The trip latch of a circuit breaker, a lever 5 mm thick with a 10 mm bore, has to sit firmly on a shaft midway between two 3 mm plates whose inner faces are 70 mm apart. While the breaker is closed, toggle and prop together press the latch sideways with 2.3 kN. The shaft turns through 42° with the latch in 8.05 mm holes in the plates, for 10,000 operations with grease. The latch goes on from one end; 3,000 shafts are needed a year.

Half of 2.3 kN at each plate bends the shaft to about 39 N m beside the latch. The latch's bore allows no more than 10 mm there, and the relieved side is 9.8 mm, so the stress is about 420 MPa. That rules out soft steel: the shaft is C45 hardened to 40 HRC, then ground.

The latch's seat is 10.03 mm, a press fit in the 10 mm bore. On one side the shaft is 12 mm thick, a shoulder that sets the latch in the middle. On the other it is 9.8 mm, so the latch slides freely up to its seat. The ends step down to 8 mm journals, and these steps stand 0.2 mm inside the plates as end play. Shock at closing comes on top of the 420 MPa, so this shaft has to prove itself in the endurance test.

The model, in CadQuery:

```python
"""Latch shaft."""

import cadquery as cq

PLATE_T = 3  # cradle, breaker and mechanism plates
MECH_X = 35  # inner faces of its plates
MECH_OUT = MECH_X + PLATE_T
LINK_T = 5


def stepped(start, steps, lead=0.4):
    """A turned shaft from start: steps of (diameter, end), with a lead-in on both ends."""
    profile, at = [(start, 0)], start
    for d, end in steps:
        profile += [(at, d / 2), (end, d / 2)]
        at = end
    profile.append((at, 0))
    return (
        cq.Workplane("XY")
        .polyline(profile)
        .close()
        .revolve(360, (0, 0, 0), (1, 0, 0))
        .faces("<X or >X")
        .edges()
        .chamfer(lead)
    )


result = stepped(-MECH_OUT, [(8, 0.2 - MECH_X), (12, -LINK_T / 2), (10.03, LINK_T / 2), (9.8, MECH_X - 0.2), (8, MECH_OUT)])
```
